- The end cap of a prismatic lithium cell is live plus, and the minus lead has to cross it. This part keeps the two apart.
- Cap: 33.8 × 10.6 mm, corners of 4 mm radius.
- Two terminals, each 3.0 mm square with 0.5 mm corners, stand 0.3 mm proud. Minus is a rivet at the cap's centre, on an insulating gasket wider than itself; plus is 6.2 mm to one side on the long centreline.
- A flat minus lead, up to 3.6 mm wide, runs from the centre terminal 13.5 mm the other way. Both terminals get flat leads spot welded on after this part is fitted.
- The cell may knock against the case's end ribs near the cap's corners.
- 20,000 a year.

I cover the whole cap, not just the strip under the lead, because every bare part of it is plus. The outline is simply the cap's own, which also makes it easy to place by eye.

The thickness is 0.3 mm, level with the terminals. Thicker would hold the leads off the weld; thinner would leave the lead unsupported over live metal. Adhesive-backed card suits this and is cut with a hardened punch and die. A steel-rule die is cheaper but holds only about ±0.25 mm: a 3.2 mm hole could come out at 2.95 mm and not pass its 3.0 mm terminal.

Each terminal has its own hole, 3.2 mm square, so only 0.1 mm shows on any side: cap round plus, the terminal's own gasket round minus. One long opening would be simpler to cut but would bare the cap between plus and minus. Separate holes leave a web of 6.2 − 3.2 = 3.0 mm there, wide enough to cut and handle without tearing.

CAD program (CadQuery, mm):

```python
"""Terminal washer. Covers the whole cap, which is plus: each terminal has a close hole of its own, the rivet's ending on its gasket."""

import cadquery as cq

CELL_W = 33.8
CELL_T = 10.6
CELL_R = 4.0
TERMINAL_W = 3.0
TERMINAL_R = 0.5
PLUS_X = -6.2
WASHER_T, WASHER_MARGIN = 0.3, 0.1

hole = TERMINAL_W + 2 * WASHER_MARGIN
holes = (
    cq.Workplane("XY")
    .pushPoints([(0, 0), (PLUS_X, 0)])
    .rect(hole, hole)
    .extrude(WASHER_T)
    .edges("|Z")
    .fillet(TERMINAL_R)
)
washer = (
    cq.Workplane("XY")
    .rect(CELL_W, CELL_T)
    .extrude(WASHER_T)
    .edges("|Z")
    .fillet(CELL_R)
    .cut(holes)
)

result = washer
```
